Two racks of module 0.8 and 20° pressure angle run in opposite directions, ±5 mm each, and one pinion between them keeps a gripper's jaws centred. From its axis the rack pitch lines lie 7.2 mm to either side; it turns in a 17 mm pocket on a bronze bush, 8.04 mm outside, that is pressed into it and leaves 9 mm of length above the bush's flange. It runs greased and nearly unloaded until one jaw is blocked, when a tooth takes 255 N; each mesh may have 0.03 mm of backlash, half of it from the pinion, it must slide endwise into both racks at assembly, and the yearly need is 1,500.

A pitch radius of 7.2 mm at module 0.8 means 18 teeth and a 16 mm tip diameter, which leaves 0.5 mm to the pocket wall. The full 9 mm of width is used for the teeth. A blocked jaw then gives 255 / (9 × 0.8 × 0.31) = 114 MPa at the tooth root, well within hardened 42CrMo4.

The blank is turned and the teeth are hobbed, which suits an open spur gear. After hardening, the bore is ground to 8 mm to correct distortion before the bush is pressed in. There are 2.2 mm of steel between bore and tooth roots to carry that press fit.

The teeth are thinned by 0.015 mm for the pinion's half of the backlash. Both ends of the teeth are chamfered 0.5 mm, so they find the two racks as the pinion slides in.

CAD program (CadQuery, mm):

```python
"""Pinion."""

import math
import cadquery as cq

EDGE = 0.3
MODULE = 0.8
TEETH = 18
PRESSURE_ANGLE = 20
BACKLASH = 0.03  # in each mesh, half from the rack and half from the pinion
PINION_W, PINION_BORE, TOOTH_CHAMFER = 9, 8, 0.5
PITCH_R = MODULE * TEETH / 2

base_r = PITCH_R * math.cos(math.radians(PRESSURE_ANGLE))
tip_r, root_r = PITCH_R + MODULE, PITCH_R - 1.25 * MODULE


def involute(r):
    angle = math.acos(base_r / r)
    return math.tan(angle) - angle


def flank(r, side):
    angle = (math.pi * MODULE - BACKLASH) / (4 * PITCH_R) + involute(PITCH_R) - involute(max(r, base_r))
    return r * math.cos(angle), side * r * math.sin(angle)


radii = [base_r + (tip_r - base_r) * (k / 5) ** 1.5 for k in range(6)]
tooth = (
    cq.Workplane("XY")
    .moveTo(*flank(base_r, 1))
    .spline([flank(r, 1) for r in radii[1:]], includeCurrent=True)
    .threePointArc((tip_r, 0), flank(tip_r, -1))
    .spline([flank(r, -1) for r in radii[-2::-1]], includeCurrent=True)
    .lineTo(*flank(root_r - 0.5, -1))
    .lineTo(*flank(root_r - 0.5, 1))
    .close()
    .extrude(PINION_W)
)
teeth = (
    cq.Workplane("XY")
    .polarArray(0, 0, 360, TEETH)
    .eachpoint(lambda loc: tooth.val().moved(loc))
)

# chamfered, so that the teeth find the racks
blank = (
    cq.Workplane("XY")
    .circle(tip_r + 0.1)
    .extrude(PINION_W)
    .faces("|Z")
    .edges()
    .chamfer(TOOTH_CHAMFER + 0.1)
)

pinion = (
    cq.Workplane("XY")
    .circle(root_r)
    .circle(PINION_BORE / 2)
    .extrude(PINION_W)
    .union(teeth)
    .intersect(blank)
)
# The chamfer at the mouths of the bore
pinion = (
    pinion.faces("|Z")
    .edges("%CIRCLE")
    .edges(cq.selectors.RadiusNthSelector(0))
    .chamfer(EDGE)
)

result = pinion
```
